Design the front closure of a 3.7 kg lithium battery that slides into a drone's bay and plugs itself in.

Datum: the middle of the front face's lower edge.
- The battery's body is a tube of thin sheet, 111 x 79 mm inside with 1 mm corner radii, and 113.2 x 80 mm outside.
- The bay's side guides are 116 mm apart.
- The socket's nose is 24 x 11 mm, centred 26.5 mm up, and stands 18 mm ahead of its mounting flange. That flange is 5 mm thick and has M3 threads 12 mm above and below the centre.
- A 104 x 70 mm circuit board, centred 40 mm up, is soldered to the flange's back and needs support.
- The bay's front plate, 2.5 mm ahead of the seated battery, has an opening of 29.8 x 16.8 mm round the nose. Contacts meet 9 mm before home.

The front end must be held against 45 N across. The closure must insulate and resist fire. Volume: 450 a year.

This one piece has to close the tube, guide the battery and line up its contacts. So many shapes in an insulator, 450 times a year, suit a simple two-plate mould. PA6 with 30% glass is stiff, and the V0 grade puts itself out beside lithium cells.

- **Guiding.** The flange is 115 mm wide, wider than the tube, with 0.5 mm to each guide. It does the rubbing instead of the thin sheet. Its front edge has a 1.5 mm chamfer.
- **Aligning.** A 29 x 16 mm collar surrounds the nose and reaches 15 mm forward. It meets the plate 12.5 mm before home, so it is in the opening 3.5 mm before the contacts touch. Seated, it holds the front end with 0.4 mm of play a side.
- **Closing.** A skirt 17 mm long fits the tube with 0.1 mm for glue at its root, and nearly 0.3 mm at its drafted end.
- **Board.** Four pips, 5 mm high, meet it level with the socket's back, and it is bonded to them.
- **Venting.** Behind a plain flange, a failing cell's gas has no way out of the bonded tube, and could burst it. So the flange has two 12 mm holes, 69 mm up and 25 mm to either side of the middle, each under a stick-on vent membrane that blows off outward. The gas reaches them round the circuit board's edges, through some 660 mm². Where the bay's plate stands 2.5 mm ahead, it leaves round each hole's rim, through π x 12 x 2.5 = 94 mm².

Skirt and collar have 0.55° of draft.

CAD program (build123d, mm):

```python
"""Pack front cap."""

import math
from functools import cache
from build123d import *

BOND = 0.1
M3_CLEAR = 3.4
PLASTIC_PLAY, DRAFT = 0.3, 0.55  # on the diameter of a plastic seat; in degrees
SHEET_T = 1.5
FOOT_H = 3
STUB_H = 13
RAIL_H = 9
MODULE_Z = 53
PACK_W = 115
PACK_H = 80
SHELL_W = 112
SHELL_T = 0.5
SHELL_BEND = 1
CAP_FLANGE = 3
CAP_WALL = 2
CAP_NOSE = 1.5
FRONT_CAP_L = 20
SOCKET_NOSE, SOCKET_FLANGE, SOCKET_SCREW_Y = (24, 11), (28, 32, 5), 12
COLLAR = (29, 16)
COLLAR_L = 15
COLLAR_LEAD_IN = 1.5
VENT_D, VENT_X, VENT_Z = 12, 25, 69  # for a failing cell's gas; from the middle, and up from the lower edge
RAIL_Z = FOOT_H + STUB_H
FLOOR_Z = RAIL_Z + RAIL_H
PACK_Z = FLOOR_Z + SHEET_T
LOW = (Align.CENTER, Align.CENTER, Align.MIN)
SIDES = (1, -1)


def four(x, y):
    return [(x, y), (-x, y), (-x, -y), (x, -y)]


def drill(points, d, start, end, plane=Plane.XY, point=False):
    """Holes along the plane's normal from start to end; a blind one ends in the drill's point."""
    way = math.copysign(1, end - start)
    with BuildSketch(Plane.XZ, mode=Mode.PRIVATE) as section:
        Polygon((0, start), (d / 2, start), (d / 2, end), (0, end + way * 0.3 * d * point), align=None)
    tool = revolve(section.sketch, Axis.Z, mode=Mode.PRIVATE)
    add([plane * Pos(*p) * tool for p in points], mode=Mode.SUBTRACT)


def pack_cap(width, length):
    """A cup that opens toward +Z, with a flange that covers the shell's end."""
    w, h = SHELL_W - 2 * (SHELL_T + BOND), PACK_H - 2 * (SHELL_T + BOND)
    with BuildSketch() as flange:
        RectangleRounded(width, PACK_H, CAP_WALL + 1)
    extrude(flange.sketch, CAP_FLANGE)
    with BuildSketch(Plane.XY.offset(CAP_FLANGE)) as skirt:
        RectangleRounded(w, h, SHELL_BEND)
    extrude(skirt.sketch, length - CAP_FLANGE, taper=DRAFT)
    with BuildSketch(Plane.XY.offset(length)) as hollow:
        RectangleRounded(w - 2 * CAP_WALL, h - 2 * CAP_WALL, 1.2)
    extrude(hollow.sketch, CAP_FLANGE - length, taper=DRAFT, mode=Mode.SUBTRACT)


PLUG_Z = MODULE_Z - PACK_Z


@cache
def make_pack_front_cap():
    """The widest part of the pack: it runs between the guides. The origin is the middle of the front face, 40 mm above the brief's datum; Y points down, Z into the pack."""
    middle = PACK_H / 2 - PLUG_Z
    with BuildPart() as cap:
        pack_cap(PACK_W, FRONT_CAP_L)
        chamfer(cap.faces().sort_by(Axis.Z)[0].edges(), CAP_NOSE)
        with BuildSketch():
            with Locations((0, middle)):
                RectangleRounded(*COLLAR, 2.5)
        extrude(amount=-COLLAR_L, taper=DRAFT)
        chamfer(cap.faces().sort_by(Axis.Z)[0].edges(), COLLAR_LEAD_IN)
        with BuildSketch(Plane.XY.offset(CAP_FLANGE)):
            with Locations((0, middle)):
                Rectangle(*(size + PLASTIC_PLAY for size in SOCKET_NOSE))
        extrude(amount=-CAP_FLANGE - COLLAR_L - 1, taper=-DRAFT, mode=Mode.SUBTRACT)
        drill([(0, middle + s * SOCKET_SCREW_Y) for s in SIDES], M3_CLEAR, 0, CAP_FLANGE)
        drill([(s * VENT_X, PACK_H / 2 - VENT_Z) for s in SIDES], VENT_D, 0, CAP_FLANGE)  # a vent membrane is stuck over each, outside
        with Locations(*[(x, y, CAP_FLANGE) for x, y in four(46, 28)]):  # the protection board is bonded on these
            Cone(1.5, 1.4, SOCKET_FLANGE[2], align=LOW)
    return cap.part


result = make_pack_front_cap()
```
